In a reach truck's mast, a ram lifts the middle stage and, through a chain sheave, everything above. This part passes the ram's push to both. Dimensions in mm: x from the mast's centre, y forwards, z = 0 at the ram's upper end.

- Ram: 45 diameter at (250, 1,134.6), held by an M12 screw from above.
- Rail: its back is at x = 246, its rear face at y = 1,179.6; it runs on to y = 1,332.
- A cross tie's front face is at y = 1,016.1. A sheave bracket, x = 180 to 240, y = 1,087 to 1,100, stands on this part.
- Chain runs, 15 × 23, pass at x = 160 and x = 260, y = 1,070; total pull 21.4 kN.
- A moving cylinder reaches out to x = 195 beside the ram.
- A hose sheave, 180 diameter, turns above this part at x = 210, y = 1,017 to 1,053; its rim comes down to z = 40.
- Nothing may hang below z = 0.
- One on each side, 240 a year.

The ram pushes up at y = 1,134.6 and the chain pulls down 64.5 mm behind it, so the part bends: 21,400 × 64.5 = 1.38 kN m. Beside the ram the plate is 80 mm wide, 66.5 mm without the screw hole. At 38.1 mm thick that gives 86 MPa. At 25.4 mm it would be 193 MPa, too much for a welded part loaded at every lift.

I cut it by plasma from S355 as one flat piece. Its arm, x = 178 to 246, passes between the two chain runs to the cross tie and clears them by 10.5 and 6.5 mm. The hose sheave turns 1.9 mm above the arm, so the weld to the tie must lie flush on top. The arm's end is drawn square; its top edge must be bevelled to take that weld. The front end wraps the rail's rear face and back, so the weld runs along two sides. The inside edge at x = 200 leaves 5 mm to the moving cylinder.

A torch leaves a rounded inside corner, so I clear that corner with a 7 mm hole, drilled before the outline is cut, and the rail seats fully. One 13.5 mm hole takes the M12 screw; it is drilled, because plasma cannot cut so narrow a hole cleanly through 38.1 mm.

CAD program (CadQuery, mm):

```python
"""Ram seat. The ram's upper end, z = 0 in the brief, is at z = 3430 here; x and y are the brief's."""

import math
import cadquery as cq

T12 = 12.7
T38 = 38.1
CLEAR = {3: 3.4, 4: 4.5, 5: 5.5, 6: 6.6, 8: 9, 10: 11, 12: 13.5}  # clearance holes; tapped holes stand at their major diameter
RELIEF_D = 7  # in inside corners of torch-cut plates
EDGE_BREAK = 0.3  # on the cut edges of plates that a hand meets
RAIL_D = 152.4
RAIL_W = 50.8
RAIL_GAP = 3.2
RAIL_FRONT = 1332
RAIL_Y = RAIL_FRONT - RAIL_D
OUTER_X = 300  # backs of the channels
MIDDLE_X = OUTER_X - RAIL_W - RAIL_GAP
INNER_X = MIDDLE_X - RAIL_W - RAIL_GAP
CROWN_T = T38
CROWN_Y = 978
CROWN_Z = 3430
RAM_X = 250
RAM_Y = RAIL_Y - 45
SHEAVE_W = 32
SHEAVE_X = 210
HOSE_SHEAVE_W = 36
HOSE_SHEAVE_Y = CROWN_Y + CROWN_T + 1
CHAIN_Y = HOSE_SHEAVE_Y + HOSE_SHEAVE_W + 1 + SHEAVE_W / 2
SHEAVE_LUG_Y = CHAIN_Y + SHEAVE_W / 2 + 1


def make_ram_seat():  # its arm passes between the two runs of the chain
    arm, inside, out, rear = 32, INNER_X + 8, RAM_X + 30, CROWN_Y + CROWN_T
    points = [
        (SHEAVE_X - arm, rear),
        (SHEAVE_X + arm + 4, rear),
        (SHEAVE_X + arm + 4, SHEAVE_LUG_Y + 3),
        (out, RAM_Y - 20),
        (out, RAIL_FRONT - 10),
        (MIDDLE_X, RAIL_FRONT - 10),
        (MIDDLE_X, RAIL_Y),
        (inside, RAIL_Y),
        (inside, RAM_Y - 18),
        (SHEAVE_X - arm, SHEAVE_LUG_Y + T12),
    ]
    plate = cq.Workplane("XY", origin=(0, 0, CROWN_Z)).polyline(points).close().extrude(T38)

    # rounded corners of the outline
    for corner, radius in [(2, 10), (3, 15), (4, 10), (8, 15)]:
        middle = (*points[corner], CROWN_Z + T38 / 2)
        plate = plate.edges("|Z").edges(cq.selectors.NearestToPointSelector(middle)).fillet(radius)

    # clears the inside corner of the torch-cut outline, so that a square edge seats in it
    step = RELIEF_D / 2 / math.sqrt(2) - 0.1
    relief = (
        cq.Workplane("XY", origin=(MIDDLE_X - step, RAIL_Y + step, CROWN_Z))
        .circle(RELIEF_D / 2)
        .extrude(T38)
    )
    plate = plate.cut(relief)

    # the outline is broken on both faces, the hole is left sharp
    plate = plate.faces("<Z or >Z").edges().chamfer(EDGE_BREAK)
    hole = cq.Workplane("XY", origin=(RAM_X, RAM_Y, CROWN_Z)).circle(CLEAR[12] / 2).extrude(60, both=True)
    return plate.cut(hole)


result = make_ram_seat()
```
